This is the outermost strip of a router table, 3,000 mm long, one on each side.

Distances are from the table's middle. The next strip ends at 614.9 mm with half a T-slot, and yours supplies the other half. Slots follow every 82 mm, so one more lies at 697 mm. They take M8 nuts: mouth 10 mm, room 20 mm wide and 10 mm high, lips 3 mm. The top is 15 mm above the bed. A facing 70 mm wide is glued on, centred at 656 mm.

The bed ends at 680 mm. It has M6 threads at 640 mm, in seven rows at 0, ±475, ±950 and ±1,420 mm from mid-length. Beyond it runs a guide rail, out to 724 mm, which needs shelter from chips. A moving upright passes at 760 mm; its foot reaches in over the rail to 688 mm, 5 mm below the bed's top. The table carries 450 N/m², spread. 240 pieces a year.

A constant section 3 m long with undercut slots is work for an extrusion: 6063-T6, sawn to length, drilled in a jig and anodised.

The strip starts with its half slot and has two closed cells under the facing. Then come the whole slot and a third cell, which ends at 742 mm. That covers the rail by 18 mm and leaves 18 mm to the upright. The flat underside clears the upright's foot by 5 mm. Walls are 2 mm, so the cells give stiffness at little weight.

Each M6 screw drops through an 11 mm hole in the top, and its head sits on the cell's floor above a 6.6 mm hole. Nothing stands in the way of the facing.

The weak place is the 2 mm floor of the outer slot, which alone carries the rim. Under the spread load it sees about 1 MPa, but the rim is no place for a heavy point load. Nor is this slot one for a hard clamp, as an M8 nut pulls the rim up by its outer lip. At 1 kN, half the pull acts 17 mm from the floor's inner end, and the rim spreads it over some 200 mm: 500 × 17 / (200 × 2² / 6) = 64 MPa. At 4 kN it would be 255 MPa, and 6063-T6 yields at about 170 MPa. So nuts in this slot are tightened to 1 kN at most, about 1.6 N·m, and heavier clamps go in the slot at 615 mm. The rows are symmetrical, so one piece turned round fits both sides.

The part in CadQuery (millimetres):

```python
"""Edge slat, as it lies on the right. x = 0 is the facing's middle, 656 mm from the table's middle, and +x is outward; y = 0 is mid-length, z = 0 the bed's top."""

import cadquery as cq

CLEAR = {4: 4.5, 5: 5.5, 6: 6.6, 8: 9, 10: 11}  # ISO 273 medium
SINK = {4: 8.5, 5: 9.5, 6: 11, 8: 15}  # counterbores for cap screws
BED_L = 3000
ROWS = [-1420, -950, -475, 0, 475, 950, 1420]  # beams and cross members, from the bed's middle
SLAT_PITCH, SLAT_H, SLAT_WALL, SLAT_LIP = 82, 15, 2, 3
SLOT_MOUTH, SLOT_ROOM, SLAT_GAP = 10, 20, 0.2  # for M8 T-nuts
EDGE_SLAT_X, TABLE_W = 8 * SLAT_PITCH, 1484
SLAT_SCREW = 16  # from the facing's middle, toward the table's middle

# Two cells between two half T-slots; the edge slat goes on over a whole slot and a third cell.
foot, top, body = (SLAT_PITCH - SLAT_GAP) / 2, (SLAT_PITCH - SLOT_MOUTH) / 2, (SLAT_PITCH - SLOT_ROOM) / 2
side = [(foot, 0), (foot, SLAT_WALL), (body, SLAT_WALL), (body, SLAT_H - SLAT_LIP), (top, SLAT_H - SLAT_LIP), (top, SLAT_H)]
rim = TABLE_W / 2 - EDGE_SLAT_X
cells = [
    (SLAT_WALL / 2, body - SLAT_WALL),
    (SLAT_WALL - body, -SLAT_WALL / 2),
    (SLAT_PITCH - body + SLAT_WALL, rim - SLAT_WALL),
]
outer = [(rim, 0), (rim, SLAT_H)] + [(SLAT_PITCH - x, z) for x, z in side[:1:-1]] + side[2:]
outline = outer + [(-x, z) for x, z in side[::-1]]

section = cq.Sketch().polygon(outline + outline[:1]).vertices().fillet(0.5)
part = cq.Workplane("XZ").placeSketch(section).extrude(BED_L / 2, both=True)

for a, b in cells:
    cell = (
        cq.Workplane("XZ")
        .center((a + b) / 2, SLAT_H / 2)
        .rect(b - a, SLAT_H - 2 * SLAT_WALL)
        .extrude(BED_L / 2, both=True)
        .edges("|Y")
        .fillet(1)
    )
    part = part.cut(cell)

screws = [(-SLAT_SCREW, y) for y in ROWS]
heads = (
    cq.Workplane("XY", origin=(0, 0, SLAT_H))
    .pushPoints(screws)
    .circle(SINK[6] / 2)
    .extrude(-SLAT_WALL)
)
shanks = cq.Workplane("XY").pushPoints(screws).circle(CLEAR[6] / 2).extrude(SLAT_WALL)

part = part.cut(heads)  # the screw's head drops into the cell
part = part.cut(shanks)

result = part
```
